The hood of the robot's head carries the guest display and lifts off with it. We need 500 a year, for several years, and this part may have a mould.

Datum: the point in the head's foot below the axis of the tube on top, about 1,060 mm above the floor. The hood drops over a sheet chassis 205 wide at its foot before painting, with sides 20 high that lean in by 1 degree and have M3 threads at 12 up, 50 ahead and 80 behind. The chassis closes the back with a 2 mm plate, whose outer face starts 108 behind and leans forward by 27 degrees.

It takes a touch display: glass 196 x 108 x 1.5, body 182 x 96 x 7 behind it. On top, over the datum, go a camera board (four screws on a 34 mm square, lead from below) and round it a tube, 75 outside and 63 inside, with a 0.5 mm chamfer inside its foot and three M3 on a 69 mm circle. A 12 mm start button sits beside it. Standing and seated guests read and press the display. It is wiped daily.

Rebated glass, bosses and round edges in one visible piece suit moulded ABS, and the volume carries the tool. The wall is 2.5 mm and the edges are rounded to 3.5.

The hood is a wedge, 210 wide at the foot and 119 high, open below and behind. Its face leans back 16 degrees, toward people looking down. That slope also lets the mould open straight up: core and cavity meet on the slant in the 183 x 97 display window, and no slide is needed. The sides have 1 degree of draft. With the plain wall the hood would be 205.0 wide inside at the foot, and paint brings the chassis to about 205.2, so it would bind by 0.1 a side. The lowest 22 mm of both sides is therefore relieved inside by 0.3, from 86 ahead to the rear edge. That makes 205.6 at the foot, which leaves 0.2 a side and a wall of 2.2 there. The glass lies in a rebate 1 mm deep, whose top edge runs out so that it releases.

On top, a ring 2 mm high centres the tube, and four bosses 8 mm high carry the camera board, with a 14 mm hole for its lead. The four side holes would need slides, so they are drilled afterwards, at 3.8 mm to allow for stray.

The part in FreeCAD (millimetres):

```python
"""Head shell."""

import math

import FreeCAD as App
import Part
from FreeCAD import Vector

SIDES = (1, -1)  # left, right
CLEAR = {3: 3.4, 4: 4.5, 5: 5.5, 6: 6.6}  # clearance holes, ISO 273
WIDE = {3: 3.8, 4: 5, 5: 6}  # where a welded or folded piece is met
SHEET = 2
HEAD_H = 119
HEAD_W = 210
HEAD_Y0, HEAD_Y1, FACE_LEAN, BACK_LEAN = -97, 108, 16, 27
HEAD_WALL, HEAD_R, DRAFT = 2.5, 3.5, 1
GLASS, GLASS_Z, REBATE, PANEL = (196, 108, 1.5), 59.5, 1, (182, 96, 7)
CHEEK_SCREWS = [(-50, 12), (80, 12)]
CHEEK_RELIEF = (22, 0.3, -86)  # inside both sides: height, depth and front end
TOWER_BORE = 63
TOWER_PCD = 69
CAMERA_PITCH = 34
CAMERA_BOSS = (5.2, 8)
CAMERA_LEAD = 14
BUTTON_AT, BUTTON_HOLE = (-75, -3), 12.2


def sin(a):
    return math.sin(math.radians(a))


def cos(a):
    return math.cos(math.radians(a))


def tan(a):
    return math.tan(math.radians(a))


def grid(size, at=(0, 0)):
    """The corners of a rectangle."""
    return [(at[0] + s * size[0] / 2, at[1] + t * size[1] / 2) for s in SIDES for t in SIDES]


def ring(d, count, start=0):
    return [(d / 2 * cos(start + 360 * k / count), d / 2 * sin(start + 360 * k / count)) for k in range(count)]


def outline(points):
    return Part.Face(Part.makePolygon(points + points[:1]))


def holes(d, places, plane=App.Placement(), reach=10):
    """Holes through all that lies within reach of the plane."""
    return [
        Part.makeCylinder(d / 2, 2 * reach, Vector(p[0], p[1], -reach)).transformed(plane.toMatrix())
        for p in places
    ]


def facing(origin, normal, x=(1, 0, 0)):
    x, z = Vector(*x), Vector(*normal)
    return App.Placement(Vector(*origin), App.Rotation(x, z.cross(x), z, "ZXY"))


FACE = facing((0, HEAD_Y0 + GLASS_Z * tan(FACE_LEAN), GLASS_Z), (0, -cos(FACE_LEAN), sin(FACE_LEAN)))
BACK = facing((0, HEAD_Y1, 0), (0, cos(BACK_LEAN), sin(BACK_LEAN)), (-1, 0, 0))
CHEEKS = [facing((s * HEAD_W / 2, 0, 0), (s * cos(DRAFT), 0, sin(DRAFT)), (0, s, 0)) for s in SIDES]
CHEEK_HOLES = [
    cheek * App.Placement(Vector(s * y, z, 0), App.Rotation())
    for s, cheek in zip(SIDES, CHEEKS)
    for y, z in CHEEK_SCREWS
]


def head_body(inset=0.0):
    """The wedge as far back as the rear plate; with an inset, the room inside it."""
    x, y, top = HEAD_W / 2 - inset / cos(DRAFT), HEAD_Y0 + inset / cos(FACE_LEAN), HEAD_H - inset
    side = [(y, 0), (HEAD_Y1, 0), (HEAD_Y1, top), (y + top * tan(FACE_LEAN), top)]
    front = [(-x, 0), (x, 0), (x - top * tan(DRAFT), top), (top * tan(DRAFT) - x, top)]
    body = outline([Vector(-HEAD_W, v, w) for v, w in side]).extrude(Vector(2 * HEAD_W, 0, 0))
    body = body.common(outline([Vector(u, -HEAD_W, w) for u, w in front]).extrude(Vector(0, 2 * HEAD_W, 0)))
    edges = [e for e in body.Edges if e.CenterOfMass.z > 1 and e.CenterOfMass.y < HEAD_Y1 - 1]
    body = body.makeFillet(HEAD_R - inset, edges)
    behind = Part.makeBox(2 * HEAD_W, 2 * HEAD_W, HEAD_W, Vector(-HEAD_W, -HEAD_W, -SHEET))
    return body.cut(behind.transformed(BACK.toMatrix()))


def display_window():
    w, h = PANEL[0] + 1, PANEL[1] + 1
    window = Part.makeBox(w, h, HEAD_WALL - REBATE, Vector(-w / 2, -h / 2, -HEAD_WALL))
    corners = [e for e in window.Edges if abs(e.Vertexes[0].Z - e.Vertexes[1].Z) > 1]
    return window.makeFillet(1.5, corners).transformed(FACE.toMatrix())


def display_rebate():
    """The bed of the glass."""
    half = GLASS[1] / 2 + 0.3
    # The top edge runs out, so that the mould lifts straight off
    section = [(-half, 0), (-half, -REBATE), (half, -REBATE), (half + REBATE / tan(FACE_LEAN - DRAFT), 0)]
    x = GLASS[0] / 2 + 0.3
    rebate = outline([Vector(-x, v, w) for v, w in section]).extrude(Vector(2 * x, 0, 0))
    return rebate.transformed(FACE.toMatrix())


def head_moulding():
    top = App.Placement(Vector(0, 0, HEAD_H), App.Rotation())
    shell = head_body().cut(head_body(HEAD_WALL))

    height, depth, front = CHEEK_RELIEF  # play on the painted chassis
    x = HEAD_W / 2 - (HEAD_WALL - depth) / cos(DRAFT)
    section = [(-x, 0), (x, 0), (x - height * tan(DRAFT), height), (height * tan(DRAFT) - x, height)]
    shell = shell.cut(outline([Vector(u, front, w) for u, w in section]).extrude(Vector(0, HEAD_W, 0)))
    shell = shell.cut(display_rebate()).cut(display_window())

    # pilot of the tower
    pilot = Part.makeCylinder(TOWER_BORE / 2 - 0.2, 2, Vector(0, 0, HEAD_H))
    pilot = pilot.cut(Part.makeCylinder(TOWER_BORE / 2 - 1.7, 2, Vector(0, 0, HEAD_H)))
    raised = [pilot]
    d, h = CAMERA_BOSS
    for px, py in grid((CAMERA_PITCH, CAMERA_PITCH)):
        base = Vector(px, py, HEAD_H)
        boss = Part.makeCone(d / 2, d / 2 - h * tan(DRAFT), h, base)
        raised.append(boss.cut(Part.makeCylinder(0.9, h, base)))
    shell = shell.multiFuse(raised).removeSplitter()

    roots = [
        e
        for e in shell.Edges
        if len(e.Vertexes) == 1 and abs(e.Vertexes[0].Z - HEAD_H) < 0.01 and e.Length > 2 * math.pi
    ]
    shell = shell.makeFillet(0.6, roots)  # roots of pilot and bosses

    return shell.cut(
        holes(CAMERA_LEAD, [(0, 0)], top, HEAD_WALL)
        + holes(BUTTON_HOLE, [BUTTON_AT], top, HEAD_WALL)
        + holes(CLEAR[3], ring(TOWER_PCD, 3), top, HEAD_WALL)
    )


shell = head_moulding()
for place in CHEEK_HOLES:
    shell = shell.cut(holes(WIDE[3], [(0, 0)], place, 2 * HEAD_WALL))

result = shell
Part.show(result)
```
